The drill is the showpiece of a toy squid: a long pointed cone with a right-hand spiral, as bright as polished metal. A child spins it with the fingers.

Datum: the cone's rim, with depths measured toward the point.

- It hangs on a shaft with a round lid, 17.8 mm across, lying from 0.9 to 2.1 mm deep. The lid should close the cone's mouth.
- Below the lid the shaft is a cross axle, 4.8 mm over 1.8 mm ribs, that ends 51.8 mm deep. It must turn with the cone and hold it on.
- Tentacles move around it: at most 34 mm across and 75 mm long.
- The point may bear the figure's weight of 2.1 N.
- No needle-sharp end (EN 71-1).
- 50,000 a year.

The cone is 61.4 mm long and hollow, which saves mass and avoids sink marks that bright plating would show. An 18 mm seat in the mouth takes the lid, with a ledge 2.1 mm deep behind it. The inside then narrows toward a cross-shaped hole between 45 and 52 mm deep. Two pads there, 4.72 mm apart over the last 2.4 mm, pinch the axle and hold the cone on. Lid and hole together keep it straight.

Outside, one ridge of 6 mm pitch makes nine and a half turns and reaches 30.8 mm across. The point ends in a flat 1.4 mm wide.

A plain spiral would catch in a two-part mould where it crosses the parting line. So the ridge runs level at each crossing and climbs in between, and both halves draw off it. A core from the open end forms the inside.

ABS is injection moulded and then chrome plated.

CAD program (CadQuery, mm):

```python
"""Drill cone. A hollow cone with a spiral ridge; its rim is at z = 0."""

import math
import cadquery as cq

RIB = 1.0
LEAD_IN = 0.3
CROSS_D, CROSS_SLOT, CROSS_BORE = 4.92, 1.88, 3.14
DRILL_LEAD = 6.0
DRILL_CORE = [(10.4, 0), (11.6, -7.5), (11.0, -14.5), (9.4, -26.5), (7.1, -38.5), (4.2, -50.5), (0.7, -61.4)]
DRILL_CREST = [(11.3, -1.5), (13.4, -6), (15.4, -12), (14.7, -18), (12.5, -27), (9.2, -40.5), (5.2, -52.5), (1.9, -58.5)]
RIDGE_CREST, RIDGE_FLANK = 0.8, 17
LID_SEAT_D = 18.0
LID_SEAT_H = 2.1
DRILL_KEY_TOP, DRILL_KEY_FOOT = -45.0, -52.0  # the cone's axle hole
DRILL_HOLLOW = [(8.4, -LID_SEAT_H), (7.6, -26.5), (5.3, -38.5), (3.9, -43.5), (2.6, DRILL_KEY_TOP)]
DRILL_POINT_BORE = 4.0
DRILL_GRIP_D, DRILL_GRIP_L = 4.72, 2.4  # the cone's pads on the shaft's axle


def cross(across, rib, depth):
    """The four-ribbed section of an axle or of its hole."""
    ribs = (
        cq.Workplane("XY")
        .rect(2 * across, rib)
        .extrude(depth)
        .union(cq.Workplane("XY").rect(rib, 2 * across).extrude(depth))
    )
    return ribs.intersect(cq.Workplane("XY").circle(across / 2).extrude(depth))


def pads(across, depth):
    """Two broad pads that reach in along y to a circle."""
    return (
        cq.Workplane("XY")
        .rect(CROSS_SLOT, across + RIB)
        .extrude(depth)
        .cut(cq.Workplane("XY").circle(across / 2).extrude(depth))
    )


def cross_hole(depth, grip, seat):
    """An axle hole from z = 0 up, a slip fit with a round middle. Up to the height of its grip, it pinches two of the axle's ribs."""
    return (
        cross(CROSS_D, CROSS_SLOT, depth)
        .union(cq.Workplane("XY").circle(CROSS_BORE / 2).extrude(depth))
        .cut(pads(seat, grip))
    )


def radius_at(profile, z):
    """The radius of a falling profile of (radius, z) at a height."""
    for (r0, z0), (r1, z1) in zip(profile, profile[1:]):
        if z >= z1:
            break
    return r0 + (r1 - r0) * (z - z0) / (z1 - z0)


def drill_ridge():
    """The right-hand ridge: a trapezoid led down the cone, rising out of it and sinking back at the point.
    It runs level where it crosses the mould's parting, y = 0, so that both halves draw off it."""
    top, bottom, step = DRILL_CREST[0][1], DRILL_CREST[-1][1], 15
    sections = []
    for k in range(round((top - bottom) / DRILL_LEAD * 360 / step) + 1):
        turned = math.radians(k * step)
        z = top - (turned - math.sin(2 * turned) / 2) / math.tau * DRILL_LEAD
        crest = radius_at(DRILL_CREST, z)
        foot = radius_at(DRILL_CORE, z) - 0.7
        half = RIDGE_CREST / 2 + (crest - foot) * math.tan(math.radians(RIDGE_FLANK))
        corners = [(foot, z - half), (crest, z - RIDGE_CREST / 2), (crest, z + RIDGE_CREST / 2), (foot, z + half)]
        sections.append([cq.Vector(r * math.cos(turned), -r * math.sin(turned), h) for r, h in corners])
    flanks, half_turn = [], 180 // step
    for first in range(0, len(sections) - 1, half_turn):
        rails = [
            cq.Edge.makeSpline(list(points), parameters=list(range(half_turn + 1)))
            for points in zip(*sections[first:first + half_turn + 1])
        ]
        flanks += [cq.Face.makeRuledSurface(rails[k - 1], rails[k]) for k in range(4)]
    ends = [
        cq.Face.makeFromWires(cq.Wire.makePolygon(section, close=True))
        for section in (sections[0], sections[-1])
    ]
    return cq.Workplane(obj=cq.Solid.makeSolid(cq.Shell.makeShell(flanks + ends)))


def drill_hollow():
    """The room inside the cone, with the seat of the shaft's lid and, near the point, its axle hole."""
    seat = LID_SEAT_D / 2
    room = (
        cq.Workplane("XZ")
        .polyline([
            (0, 0), (0, DRILL_KEY_TOP), *DRILL_HOLLOW[::-1],
            (seat, -LID_SEAT_H), (seat, -LEAD_IN), (seat + LEAD_IN, 0),
        ])
        .close()
        .revolve(360, (0, 0), (0, 1))
    )
    key = cross_hole(DRILL_KEY_TOP - DRILL_KEY_FOOT, grip=DRILL_GRIP_L, seat=DRILL_GRIP_D)
    point_bore = cq.Solid.makeCone(
        RIB, CROSS_BORE / 2 - 0.1, DRILL_POINT_BORE,
        pnt=cq.Vector(0, 0, DRILL_KEY_FOOT - DRILL_POINT_BORE),
    )
    return room.union(key.translate((0, 0, DRILL_KEY_FOOT))).union(cq.Workplane(obj=point_bore))


def drill_skin():
    return (
        cq.Workplane("YZ")
        .polyline([(0, 0), *DRILL_CORE, (0, DRILL_CORE[-1][1])])
        .close()
        .revolve(360, (0, 0), (0, 1))
        .union(drill_ridge())
    )


result = drill_skin().cut(drill_hollow())
```
